- Keeps dust and small chips out of the gap between a moving carriage and its rail, one along each side.
- Datum: carriage side y = 0, outwards positive; rail top z = 0.
- Rail: its wall starts at y 0.3. The top is flat to y 3, then falls 2 mm over the next 5.4 mm.
- Carriage: a 60 degree dovetail slot, 1.2 mm deep, 6 mm wide at the root, centred at z 4. It runs through the block and both end caps, 67 mm in all, and is open at both ends until the end seals go on.
- The carriage's load face is at z 11; load plates may overhang it.
- Sliding speed 250 mm/s, greased steel, 0 to 50 °C.
- Drag must stay small beside 300 N of useful push.
- 2,400 a year.

The slot and the rail have the same section all along, so the seal can be one extruded profile, cut to 67 mm. No mould is needed, and one profile serves both sides. NBR withstands the grease.

The root fills the dovetail and slides in from the end. The end seals then trap it, so it needs no glue or screws.

Outside the carriage a web 0.8 mm thick runs down to an arm that reaches out over the gap to y 5. The arm is about 1 mm thick, so it bends easily and presses lightly. Its free shape dips about 0.7 mm below the sloping rail top; that bend keeps the lip in contact as the rubber wears. The lip rests on the slope beyond the flat, so chips pushed aside fall away from the gap.

The profile ends at z 7, which leaves 4 mm below an overhanging load plate. The drag must be measured on first samples.

CAD program (OpenSCAD, mm):

```openscad
// Top seal. The origin is on the screw axis: the carriage side (y 0 in the brief) is at y 21 here, the rail top (z 0) at z -1.

$fn = 96;

AXIS_Z = 23;  // screw axis over the bed; all pieces but the rail are built about it
RAIL_H = 22;
BLOCK_L = 51;
BLOCK_W = 42;
KEY_Z = 3;  // 60 degree dovetail for the top seal
KEY_W = 6;
KEY_H = 1.2;
CAP_X = BLOCK_L / 2;
CAP_T = 8;
SEAL_X = CAP_X + CAP_T;

// Seat of the top seal in the +y side of block and caps.
function dovetail() =
    let (side = BLOCK_W / 2, root = KEY_W / 2, mouth = KEY_W / 2 - KEY_H / sqrt(3))
    [
        [side, KEY_Z - mouth],
        [side - KEY_H, KEY_Z - root],
        [side - KEY_H, KEY_Z + root],
        [side, KEY_Z + mouth]
    ];

// A dovetail root, and a lip, drawn unbent, that presses on the rail's top.
module top_seal_section() {
    side = BLOCK_W / 2;
    top = RAIL_H - AXIS_Z;
    polygon(concat(dovetail(), [
        [side, 6],
        [side + 0.8, 6],
        [side + 0.8, top + 1.4],
        [24.5, top + 1],
        [26, top],
        [25.7, top - 1.3],
        [24, top],
        [side, top + 0.5]
    ]));
}

module seal() {
    rotate([90, 0, 90])
        linear_extrude(height = 2 * SEAL_X, center = true)
            top_seal_section();
}

seal();
```
